This block stands on a frame beam and holds up one end of a 16 mm steel plate, the working surface of a welding table. Take the centre of its top as datum. Two M8 screws come down at 25.4 mm either side along the beam, reach 15 mm below the top and pull 12.5 kN each. Round the left one sits a hollow locating bushing with a foot of 14.04 mm, pressed in 6 mm deep.

The beam's flat top is 44 mm wide. Fixture holes of 15.9 mm open through the plate 25.4 mm to each side of the beam's centreline, and tools pass through them, so keep clear. Height is free up to 30 mm. All tops must end up in one plane after the frame is welded, and welding current passes through them. 24,000 a year.

The plane can only be cut once welding has done its pulling, so the block starts as sawn S355 bar with stock on top and is milled, drilled and tapped on the frame.

It finishes 76 x 25 x 23 mm. At 25 wide it leaves about 9 mm of the beam's flat on each side for the weld, and stands nearly 5 mm clear of the fixture holes' bores. The 23 mm height gives tools room above the beam, and lets the tapping holes end at 19.5 without breaking through.

The bushing's socket is 14 H7 and 6 deep, and it eats into the left thread. That leaves 9 mm engaged, with 12,500 / (π x 8 x 9) = 55 N/mm² of shear on the thread's cylinder, which S355 bears. The top stays unpainted for the current.

The model, in OpenSCAD:

```openscad
// Seat.

$fn = 96;

INCH = 25.4;
GRID = 2 * INCH;
SCREW_D = 8;
BUSH_SUNK = 6;
BUSH_SOCKET = 14;  // H7
SEAT_L = 76;
SEAT_W = 25;
SEAT_H = 23;
SEAT_TAP = 17;
SEAT_DRILL = 19.5;
SEAT_CORE = 6.8;
BUSH_X = -GRID / 2;  // from the middle of its seat
eps = 0.01;

// Blind hole down from z = 0
module hole(d, depth) {
    translate([0, 0, -depth])
        cylinder(d = d, h = depth + eps);
}

module inner_seat() {
    difference() {
        translate([-SEAT_L / 2, -SEAT_W / 2, -SEAT_H])
            cube([SEAT_L, SEAT_W, SEAT_H]);
        for (x = [-GRID / 2, GRID / 2])
            translate([x, 0, 0]) {
                hole(SCREW_D, SEAT_TAP);
                hole(SEAT_CORE, SEAT_DRILL);
            }
    }
}

difference() {
    inner_seat();
    translate([BUSH_X, 0, 0])
        hole(BUSH_SOCKET, BUSH_SUNK);
}
```
